Design the window that closes each side of a robot's electronics turret. It keeps hands and most dust out, and lets a technician see the units' lamps.

Heights count from the floor of the sill's slot, at the middle of its length.
- The sill's slot is 6.2 mm wide and 9 mm deep.
- Two posts stand with their facing sides 235 mm apart. Each has a slot 6.2 mm wide and 6.1 mm deep, in line with the sill's.
- The arm's base plate is set on last over the rear end, the last 39 mm between the posts, with its underside at 140 mm. The turret's lid covers the rest at 152 mm.
- A fan in the turret's rear wall blows out the air, which is meant to enter through a dust gauze in the front wall.
- Foam channel with 1.5 mm walls is at hand for the edges. The slots may be 0.75 mm out of line.
- On one side of the robot a 3 mm camera lead passes through, at mid-length and 97 mm high. Both sides use the same part.
- No load but a hand's push. Ten a year.

Smoked acrylic lets the lamps be seen, and a laser cuts it to size with a clean edge. At ten a year no tool is worth making.

The sheet is 4 mm thick. In a 6.2 mm slot that leaves 1.1 mm a side for foam of 1.5 mm, so the pane is gripped softly and the foam takes up slots that are out of line.

It is 244 mm long: 4.5 mm goes into each post, and the foam's 1.5 mm floor fills the 6.1 mm slot. Standing on the same foam in the sill, the pane is 138 mm high at its rear end and stops at 139.5 mm, half a millimetre under the base plate. A straight top edge at that height would leave 12.5 mm open below the lid, over the 196 mm ahead of the base plate. That wouldn't keep most dust out, as the fan would draw air in there past the gauze. So the front 199 mm of the top edge stand 12 mm higher, at 151.5 mm, half a millimetre under the lid. The step stays 1.5 mm ahead of the base plate, and its inner corner is rounded to the same 1.5 mm, as a sharp one could start a crack. Turned over, the pane still fits the other side. It slides in from above and the plate keeps it there, so it has no screw holes that could start a crack.

The one hole is 10 mm across, 95.5 mm above the lower edge, and gives the lead ample room.

The model, in CadQuery:

```python
"""Side pane. On the robot's right side its x points to the rear. Its y points up from its lower edge, 1.5 mm over the floor of the sill's slot; the heights among the constants count from the ground."""

import cadquery as cq

CLEARANCE = 90
FLOOR_T = 5
DECK_T = 4
RAIL = 20
WINDOW_H = 80
FLOOR_Z = CLEARANCE + FLOOR_T
WINDOW_Z = FLOOR_Z + RAIL
FRAME_TOP = WINDOW_Z + WINDOW_H + RAIL
DECK_Z = FRAME_TOP + DECK_T
TURRET_FRONT = -175
TURRET_POST = 80
SILL = 30
TOP_T = 6
TOP_Z = 398
TURRET_REAR, ARM_PLATE_T, PANE_T, PANE_LAP = 220, 12, 4, 4.5
GASKET = 1.5  # wall of the foam channel on a pane's edge: the slot squeezes it to 1.1, which takes up the sheet's 0.3 and slots 0.75 out of line
SILL_DEEP = 9
BRIDGE_Z = 311
FRONT_POST_H = TOP_Z - TOP_T - DECK_Z
REAR_POST_H = FRONT_POST_H - ARM_PLATE_T
SIDE_SILL_L = TURRET_REAR - TURRET_FRONT - 2 * TURRET_POST
PANE_Z, PANE_TOP = DECK_Z + SILL - SILL_DEEP + GASKET, DECK_Z + REAR_POST_H - 0.5  # the panes stand on their gaskets in the sills' slots
FRONT_TOP, FRONT_L, STEP_R = DECK_Z + FRONT_POST_H - 0.5, 199, 1.5  # ahead of the arm's base plate the side pane reaches up to the lid; the step's inner corner is round


def make_side_pane():
    half_l = SIDE_SILL_L / 2 + PANE_LAP
    step_x, step_y = FRONT_L - half_l, PANE_TOP - PANE_Z
    return (
        cq.Workplane("XY")
        .moveTo(-half_l, 0)
        .lineTo(half_l, 0)
        .lineTo(half_l, step_y)  # the rear end stays under the arm's base plate
        .lineTo(step_x, step_y)
        .lineTo(step_x, FRONT_TOP - PANE_Z)
        .lineTo(-half_l, FRONT_TOP - PANE_Z)
        .close()
        .extrude(PANE_T)
        .edges(cq.selectors.NearestToPointSelector((step_x, step_y, PANE_T / 2)))
        .fillet(STEP_R)
        .cut(
            cq.Workplane("XY")
            .center(0, BRIDGE_Z + 26 - PANE_Z)
            .circle(5)  # for the side camera's lead
            .extrude(PANE_T)
        )
    )


result = make_side_pane()
```
